This gear takes a motor pinion's torque to the hollow input shaft of a robot's main reducer. Heights count upward from the shaft's end face.

- Shaft: 140 mm outside, standing 6 mm out of the reducer, with six M6 threads on a 120 mm circle.
- Pinion: module 2.5, 24 teeth, 20°, axis 150 mm away, teeth from 10 to 44.
- A fixed tube of 80 mm passes through the middle. It carries a thin ball bearing, 80 × 100 × 10, clearance C4, at 27 to 37, which must steady the gear.
- The room is 256 mm across and ends at 47.

Peak torque on the gear is 350 N m, at up to 770 rpm, in grease. The drive reverses all day for years. Yearly need: 300.

A centre distance of 150 mm at module 2.5 leaves 2 × 150 / 2.5 - 24 = 96 teeth. The tips measure 245 mm, 5.5 mm clear of the room all round.

The peak tooth force is 350 / 0.12 = 2.9 kN, reversing. I choose 16MnCr5, turned from a ring, hobbed and case-hardened. The seats are ground afterwards, because hardening moves them.

The teeth run from 12 to 37, inside the pinion's band, so small height errors don't shorten the contact. Below them a 152 mm hub reaches 3 mm over the shaft's end and centres on its 140 mm outside. Six 6.6 mm holes go right through for M6 screws. At 13 kN each, friction carries 6 × 13 × 0.12 × 60 = 560 N m.

The upper bore is 99.97 mm, which holds the bearing's outer ring 0.03 tight. Below it the bore is 90 mm, 5 mm clear of the fixed tube, and its step seats the ring.

CAD program (CadQuery, mm):

```python
"""Wheel 1."""

import math
import cadquery as cq

CLEAR = {3: 3.4, 4: 4.5, 5: 5.5, 6: 6.6, 8: 9, 10: 11, 12: 13.5, 16: 17.5, 20: 22}
EDGE = 0.5  # lead-in chamfer on turned pieces
PLAY = 0.04
WHEEL_GRIP = 0.03

FEED = 140  # the input's outside
FEED_SCREWS = (120, 6, 6)  # circle, count, thread
GEARS_1 = (2.5, 24, 96)
BACKLASH = 0.06  # of the module, off each gear's tooth; the flanks are hobbed and hardened but not ground


def polar(r, angle):
    return r * math.cos(math.radians(angle)), r * math.sin(math.radians(angle))


def tips(module, teeth):
    return module * (teeth + 2)


def flank(module, teeth, count=5):
    """(radius, half the tooth's angle) along an involute flank of 20 degrees, from root to tip."""
    pitch = module * teeth / 2
    base, root, tip = pitch * math.cos(math.radians(20)), pitch - 1.25 * module, pitch + module

    def involute(a):
        return math.tan(a) - a

    half = (math.pi / 2 - BACKLASH) * module / (2 * pitch) + involute(math.radians(20))
    radii = [root + (tip - root) * (k / (count - 1)) ** 1.5 for k in range(count)]
    return [(r, math.degrees(half - involute(math.acos(base / r)))) for r in radii]


def cut_teeth(module, teeth, start, end):
    """The metal between the teeth."""
    points = flank(module, teeth)
    (root, wide), (tip, narrow) = points[0], points[-1]
    gaps = (
        cq.Workplane("XY", origin=(0, 0, start))
        .circle(tips(module, teeth) / 2 + 2)
        .moveTo(*polar(root, -wide))
    )
    for k in range(teeth):
        at = 360 / teeth * k
        rising = [polar(r, at - a) for r, a in points]
        falling = [polar(r, at + a) for r, a in reversed(points)]
        gaps = (
            gaps.spline(rising[1:], includeCurrent=True)
            .threePointArc(polar(tip, at), polar(tip, at + narrow))
            .spline(falling[1:], includeCurrent=True)
            .threePointArc(polar(root, at + 180 / teeth), polar(root, at + 360 / teeth - wide))
        )
    return gaps.close().extrude(end - start)


module, _, teeth = GEARS_1
hub, rim = 152 / 2, tips(module, teeth) / 2
recess, bore, seat = (FEED + PLAY) / 2, 90 / 2, (100 - WHEEL_GRIP) / 2

# (radius, z), with a lead-in on each standing edge
section = [
    (hub - EDGE, -3), (hub, -3 + EDGE), (hub, 12),
    (rim - EDGE, 12), (rim, 12 + EDGE), (rim, 37 - EDGE), (rim - EDGE, 37),
    (seat + EDGE, 37), (seat, 37 - EDGE), (seat, 27),
    (bore + EDGE, 27), (bore, 27 - EDGE), (bore, EDGE), (bore + EDGE, 0),
    (recess, 0), (recess, -3 + EDGE), (recess + EDGE, -3),
]

wheel = cq.Workplane("XZ").polyline(section).close().revolve(360, (0, 0, 0), (0, 1, 0))
wheel = wheel.cut(cut_teeth(module, teeth, 12, 37))

screw_circle, count, thread = FEED_SCREWS
wheel = (
    wheel.faces(">Z")
    .workplane(origin=(0, 0, 37))
    .polarArray(screw_circle / 2, 180 / count, 360, count)
    .hole(CLEAR[thread])
)

result = wheel
```
